Under each fork of a pallet stacker, a leg ends in two upright plates with a rocking roller bogie between them. One piece must join the plates' ends and limit the bogie's rocking. Sizes in mm from the bogie's pin, toward the fork tip and up.
- The plates are 100 apart inside. They end 126 from the pin, where they span -18 to +26 in height.
- The bogie's two tail plates are 10 thick, close inside the leg's plates. They end 112 from the pin, with their edges at -3.2 and +11.2 when level.
- Rocking must stop at 4° up and 4° down.
- If one roller carries the whole leg's 8 kN, 53 from the pin, the tail presses on the stop with 3.8 kN.
- It works close above the floor, in dust.
- Needed: 300 a year.

At 4° the tail's corners reach 19 mm above the pin and 11 mm below it. I therefore need two faces 30 mm apart, and something to tie the leg's plates. A channel gives all three surfaces in one piece: 40 x 20 x 5 mm is 30 mm high inside. Rolled channel of that size won't do as it comes: its flanges are 5.5 mm thick and taper, and its inside corners are round, so the tail would meet them over half a millimetre early, short of 4°. The piece is therefore sawn to 100 mm from 40 x 20 mm flat bar, and a square groove 30 mm wide and 15 mm deep is milled along it. Then it is welded in, with its open side toward the bogie.

Its back lies 120 mm from the pin and its middle 4 mm above it, which puts the flanges at the right heights. The tail ends 3 mm short of the web. It presses at the root of a flange, which hardly bends, and close to the welds, since the tail plates run beside the leg's plates.

S355 suits welding to the leg. The open channel also lets dust fall out at the bogie's side.

The model, in build123d:

```python
"""Leg toe. The origin is the middle of its back, 120 from the bogie's pin and 4 above it; y points to the fork tip, z up."""

from functools import cache
from build123d import *

LEG_W = 100
TOE = (40, 20, 5)


def block(x0, x1, y0, y1, z0, z1, mode=Mode.ADD):
    with Locations(((x0 + x1) / 2, (y0 + y1) / 2, (z0 + z1) / 2)):
        Box(abs(x1 - x0), abs(y1 - y0), abs(z1 - z0), mode=mode)


@cache
def make_leg_toe():
    high, deep, wall = TOE
    with BuildPart() as toe:
        block(-LEG_W / 2, LEG_W / 2, -deep, 0, -high / 2, high / 2)
        block(-LEG_W / 2, LEG_W / 2, -deep, -wall, wall - high / 2, high / 2 - wall, Mode.SUBTRACT)
    return toe.part


result = make_leg_toe()
```
